A 2.8 kg drone lands on three thin legs, on rock, concrete and laboratory floors. Design the foot that ends each leg.

- The leg is a carbon tube, 8 mm outside and 6 mm bore, leaning 25° from the vertical. Its cut end must never touch the ground.
- The leg's end is square to its axis, and stops 11.9 mm from the floor, measured along the axis.
- The foot must stand flat on a level floor at that lean.
- Worst load: 56 N on a single foot in a clumsy landing.
- It should not slip on smooth floors, and a worn one should be replaced by hand, without glue.
- Fifteen a year, plus spares.

Grip, some give under the tube's sharp end and a fit without glue all point to an elastomer. TPU rod is hard enough to turn, and fifteen a year don't justify a mould.

The bore is 7.6 mm for the 8 mm leg, so the foot stretches on and holds itself over 15 mm. A 0.5 mm chamfer starts it. Outside it is 10 mm round the leg and tapers toward the ground.

Below the leg's end 11.9 mm of solid material takes the landing. 56 N on the tube's 22 mm² ring is about 2.5 MPa.

The sole is milled 25° off square to the axis, so it lies flat and doesn't stand on an edge. It measures about 7 x 8 mm, which puts 1.3 MPa on the floor. The blank is turned 2 mm longer than the axis needs, so the slanting cut cleans the whole end. The foot can be twisted on the leg until the sole sits flat.

The model, in CadQuery:

```python
"""Foot. Stretched over the leg's end; its sole is cut to lie flat on the floor."""

import math
import cadquery as cq

TUBE_HEIGHT = 144
LEG_D = 8
LEG_SPLAY = 25
LEG_SEAT = 18
STUD_COLLAR = 3
FOOT_D, FOOT_TIP_D, FOOT_L, FOOT_WAIST, FOOT_STOCK, FOOT_GRIP, FOOT_LEAD = 10, 6.6, 27, 13, 2, 0.4, 0.5
LEG_REACH = TUBE_HEIGHT / math.cos(math.radians(LEG_SPLAY))
LEG_L = 126
FOOT_FLOOR = LEG_REACH - LEG_SEAT - STUD_COLLAR - LEG_L

bore = (LEG_D - FOOT_GRIP) / 2
floor = (
    cq.Workplane("XY")
    .rect(2 * FOOT_D, 2 * FOOT_D)
    .extrude(-FOOT_D)
    .rotate((0, 0, 0), (1, 0, 0), LEG_SPLAY)
)
foot = (
    cq.Workplane("XZ")
    .polyline([
        (0, -FOOT_STOCK), (FOOT_TIP_D / 2, -FOOT_STOCK), (FOOT_D / 2, FOOT_WAIST), (FOOT_D / 2, FOOT_L),
        (bore + FOOT_LEAD, FOOT_L), (bore, FOOT_L - FOOT_LEAD), (bore, FOOT_FLOOR), (0, FOOT_FLOOR),
    ])
    .close()
    .revolve(360, (0, 0, 0), (0, 1, 0))
    .cut(floor)
)

result = foot
```
